At the top of an air lift's hollow ram, one piece must hold the piston down on the ram and keep the ram from turning, by sliding on a fixed steel bar, 20 mm square, over 700 mm of travel. From the ram's top end downward, the ram has a 36.5 mm counterbore to 18 mm, then an M36 x 2 thread to 58 mm. The piston stands 10 mm above the ram's end, and its 50.05 mm socket reaches 26 mm down over the ram, which is 50 mm in outside diameter; above the socket it has a 36.2 mm bore, and a recess of 50 mm diameter and 6 mm depth in its top. The lift pulls with 1,040 N, but a stop on the swivelling arm brings up to 510 N m, either way round. Twenty a year, running with little grease.

The piece is a nut and a sliding guide at once. Phosphor bronze runs on the steel bar without seizing and is strong enough for the thread. It is turned from bar, and the square hole is broached at 20.4 mm, which leaves 0.4 mm of play.

Its 48 mm head, 6 mm thick, sinks flush into the piston's recess. The nut is 60 mm long overall, to spread the torque along the bar, and its lower 30 mm carry the M36 x 2 thread. The plain 36 mm shank above passes the piston's bore with 0.2 mm of play; it is the piston's socket that centres it on the ram, with 0.05 mm.

A torque of 510 N m could unscrew any thread. Four 6 mm holes therefore take spring pins through piston, ram and shank, 9 mm below the ram's end. At 18 mm radius each pin sees 510 / (4 × 0.018) = 7.1 kN. The holes are drilled with the three parts screwed together, square to the flats of the hole, so they line up.

The part in CadQuery (millimetres):

```python
"""Piston nut. Holds the piston on the ram, and slides on the key bar so that the ram can't turn.

z = 0 is the nut's lower end, 50 mm below the ram's top end; z points up, toward the head.
"""

import cadquery as cq

PISTON_H, NUT_HEAD = 36, 6
RAM_THREAD = (36, 2)
NUT_H = 60
HEAD_D = 48
BORE_D = 20
GROOVE = (33, 30, 4)  # diameter, z, width
CHAMFER = 1
NUT_PIN_D = 6
NUT_PIN_Z = 13 + 8 / 2  # from the piston's lower end, in the middle of its guide band
KEY = 20
KEY_PLAY = 0.4

thread_r, head_r, bore_r = RAM_THREAD[0] / 2, HEAD_D / 2, BORE_D / 2
groove_d, groove_z, groove_w = GROOVE
head_z = NUT_H - NUT_HEAD

nut = (
    cq.Workplane("XZ")
    .polyline([
        (bore_r + CHAMFER, 0),
        (thread_r - CHAMFER, 0),
        (thread_r, CHAMFER),
        (thread_r, groove_z),
        (groove_d / 2, groove_z),
        (groove_d / 2, groove_z + groove_w),
        (thread_r, groove_z + groove_w),
        (thread_r, head_z),
        (head_r - CHAMFER, head_z),
        (head_r, head_z + CHAMFER),
        (head_r, NUT_H - CHAMFER),
        (head_r - CHAMFER, NUT_H),
        (bore_r + CHAMFER, NUT_H),
        (bore_r, NUT_H - CHAMFER),
        (bore_r, CHAMFER),
    ])
    .close()
    .revolve(360, (0, 0, 0), (0, 1, 0))
)

# Keyway
nut = nut.cut(cq.Workplane("XY").rect(KEY + KEY_PLAY, KEY + KEY_PLAY).extrude(NUT_H))

# Four pin holes, in opposite pairs
for plane in ("YZ", "XZ"):
    pins = (
        cq.Workplane(plane, origin=(0, 0, NUT_H - PISTON_H + NUT_PIN_Z))
        .circle(NUT_PIN_D / 2)
        .extrude(thread_r, both=True)
    )
    nut = nut.cut(pins)

result = nut
```
